- Carries a toy drone's propeller and links it to its gear.
- Positions are heights above the shaft's lower end.
- Gear hub: 0 to 4.4 mm, acetal, bore 2.92 mm; it must not slip.
- Two ball bearings, bore 3 mm: 4.4 to 7.4 and 19.1 to 22.1 mm. The shaft slides in both.
- Propeller adaptor: acetal, bore 2.72 mm, from 22.4 mm up to the bottom of its socket at 28 mm; it must not slip either. The shaft's end stops it there, which leaves 0.3 mm of end float.
- Assembly: the gear goes on first, then the shaft is pushed up through both bearings.
- 6,000 rpm, 19.6 mN·m at most, 1.45 N of lift.
- Room air, sometimes damp. 360,000 a year.

Strength doesn't set the diameter. In a 2.8 mm section, 19.6 N·mm gives under 5 MPa of shear. The bearings set it: I grind the shaft to 2.99 mm, so that it slides in their 3 mm bores.

The upper end is the awkward one. It needs a knurl to hold the adaptor, yet it must pass both bearings first. So the last 5.9 mm step down to 2.8 mm, and the raised knurl still goes through. The lower end is knurled at full diameter, as it never has to pass a bearing.

The length of 28 mm puts the tip at the bottom of the adaptor's socket, and that stop sets the end float without a spacer. For this the step must stay out of the adaptor, which begins at 22.4 mm. With a 5.4 mm tip the shaft would be 2.99 mm thick up to 22.6 mm and down to 2.8 mm only at 22.9 mm. The adaptor's mouth could then wedge on the step before the tip touches bottom, which would leave more than 0.3 mm of float. With 5.9 mm the step starts level with the upper bearing's top, at 22.1 mm, and ends where the adaptor begins. Chamfers of 0.3 mm lead both ends in.

Stainless 304 stands damp air without plating. At this volume I crop it from wire, extrude the tip cold, knurl both ends and grind the bearing length.

The model, in OpenSCAD:

```openscad
// Rotor shaft. Knurled at both ends, for the gear and the adaptor; the knurls are drawn smooth

$fn = 96;

shaft_d = 3;
shaft_l = 28;
shaft_play = 0.01;
tip_d = 2.8;  // with its knurl the tip passes the bearings
tip_l = 5.9;  // its step ends where the adaptor begins

function shaft_profile(r) =
    let (tip = tip_d / 2, step = shaft_l - tip_l)
    [
        [0, 0], [r - 0.3, 0], [r, 0.3], [r, step],
        [tip, step + 0.3], [tip, shaft_l - 0.3], [tip - 0.3, shaft_l], [0, shaft_l]
    ];

module shaft() {
    rotate_extrude()
        polygon(shaft_profile((shaft_d - shaft_play) / 2));
}

shaft();
```
